This is the right-hand part of a forced-air heat sink for inverter modules; 2,000 are needed a year. Datum: joint plane X = 0, mid-length Y = 0, duct plate Z = 0. Sizes in mm.

- Left neighbour: meets at X = 0 over Y = ±115, up to the module face at Z = 100. Its edge is a 15 deep plate on a 5.5 wall. Joining presses down hard, with support only at Z = 0. The joint is sound 13.5 deep; below that the faces only touch.
- Module screws, M5: X = 15, 65, 115, 185, 235, each at Y = −65 and 45.
- Support screws, M6: X = 2.5, 77.5, 102.5 at Y = 90.
- Frame screws, M6: (75, −105), (235, −105), (40, 95), (150, 95), (250, 95), (260, −80), (260, 65).
- Screws enter up to 10, but 9.5 at X = 2.5.
- About 1,000 W goes into 300 m³/h of dusty air along Y, which must not reach the modules.
- Room: X up to 300.

Heat has to spread from a flat face into air flowing along Y, so the part is a comb of constant section. Extruded 6063-T6 gives base and fins in one piece, with no joint at the fin roots.

The outermost screws, at X = 260, set the width at 270 mm. The base is 15 mm thick to match its neighbour. Screws entering 10 mm need threads tapped 12 mm and drilled 13.5 mm deep, which leaves a 1.5 mm floor against dust. The holes must be finished flat-bottomed, as modelled: the 118° point of an ordinary 5.1 mm drill would go 1.53 mm deeper and use up that floor. The hole at X = 2.5 cuts the joint plane, so it is drilled only 12.5 mm deep and ends 1 mm above the open part of the joint.

A 5.5 mm wall at X = 0 carries the joining force down to the support; an equal one closes the outer side. Between them stand 36 fins, 85 mm high at 6.9 mm pitch, tapering from 2 to 1.8 mm. They give about 1.5 m² of channel surface. The top edges are broken by 0.5 mm, except at the joint, which stays flush.

The model, in build123d:

```python
"""Right half."""

from build123d import *

HALF_WIDTH = 270
LENGTH = 230
HEIGHT = 100
BASE = 15
WALL = 5.5  # the two at the seam butt over their whole height and back the weld's root
FINS = 36
FIN_PITCH = 6.9
FIN_ROOT, FIN_TIP = 2, 1.8  # fins of 1.5 would not fill a die this wide
FIN_HEIGHT = HEIGHT - BASE
ROOT_R = 0.8
TIP_R = 0.5
EDGE_BREAK = 0.5
TAP_DRILL = {5: 4.2, 6: 5.1}  # within the minor diameters of class 6H
THREAD_DEPTH = 12  # includes the tap's lead of 1.5 pitches
SEAM_THREAD_DEPTH = 11  # the hole on the seam ends above the weld's root, sealed from the air side
CHIP_ROOM = 1.5  # drilled beyond the tap
MOUTH = 0.2  # chamfer beyond the thread
MODULE_X = (-210, -110, -10, 90, 210)
MODULE_Y = -10
MODULE_SPAN_X = 50
MODULE_SPAN_Y = 110
SUPPORT_SPAN = 25
SUPPORT_Y = 90
FRONT_X, FRONT_Y = (-235, -75, 75, 235), -105
BACK_X, BACK_Y = (-250, -160, -60, 40, 150, 250), 95
END_X, END_Y = (-260, 260), (-80, 65)
RIGHT = 1
MODULE_HOLES = [(x + i * MODULE_SPAN_X / 2, MODULE_Y + j * MODULE_SPAN_Y / 2)
                for x in MODULE_X for i in (-1, 1) for j in (-1, 1)]
SUPPORT_HOLES = [(x + i * SUPPORT_SPAN / 2, SUPPORT_Y) for x in MODULE_X[:-1] for i in (-1, 1)]
RIM_HOLES = ([(x, FRONT_Y) for x in FRONT_X] + [(x, BACK_Y) for x in BACK_X]
             + [(x, y) for x in END_X for y in END_Y])
HOLES = {5: MODULE_HOLES, 6: SUPPORT_HOLES + RIM_HOLES}


def thread_depth(x):
    """How deep a hole at x is tapped."""
    return SEAM_THREAD_DEPTH if abs(x) < WALL else THREAD_DEPTH


def tapped_holes(d):
    """The room of all blind holes of thread d."""
    core = TAP_DRILL[d]
    with BuildPart() as holes:
        for x, y in HOLES[d]:
            thread = thread_depth(x)
            floor = thread + CHIP_ROOM
            with BuildSketch(Plane((x, y, HEIGHT), x_dir=(1, 0, 0), z_dir=(0, -1, 0))):
                Polygon((0, 0), (0, -floor), (core / 2, -floor), (core / 2, -thread),
                        (d / 2, -thread), (d / 2, -MOUTH), (d / 2 + MOUTH, 0), align=None)
            revolve(axis=Axis((x, y, 0), (0, 0, 1)))
    return holes.part


def comb(face_stock=0):
    """The extrusion's symmetric section: base, two walls and tapered fins."""
    with BuildSketch() as section:
        with Locations((0, FIN_HEIGHT)):
            Rectangle(HALF_WIDTH, BASE + face_stock, align=Align.MIN)
        with Locations((0, 0), (HALF_WIDTH - WALL, 0)):
            Rectangle(WALL, FIN_HEIGHT, align=Align.MIN)
        with Locations((HALF_WIDTH / 2, 0)), GridLocations(FIN_PITCH, 0, FINS, 1):
            Polygon((-FIN_TIP / 2, 0), (FIN_TIP / 2, 0),
                    (FIN_ROOT / 2, FIN_HEIGHT), (-FIN_ROOT / 2, FIN_HEIGHT), align=None)
        roots = section.vertices().group_by(Axis.Y)[1]
        fillet(roots.filter_by_position(Axis.X, WALL / 2, HALF_WIDTH - WALL / 2), ROOT_R)
        fillet(section.vertices().group_by(Axis.Y)[0], TIP_R)
    return section.sketch


side = RIGHT

section = comb()
holes = [tapped_holes(d) for d in HOLES]
with BuildPart() as piece:
    with BuildSketch(Plane((0, 0, 0), x_dir=(side, 0, 0), z_dir=(0, -side, 0))):
        add(section)
    extrude(amount=LENGTH / 2, both=True)
    rim = piece.faces().sort_by(Axis.Z)[-1].edges()
    chamfer(rim.filter_by(lambda edge: side * edge.center().X > WALL), EDGE_BREAK)
    add(holes, mode=Mode.SUBTRACT)

result = piece.part
```
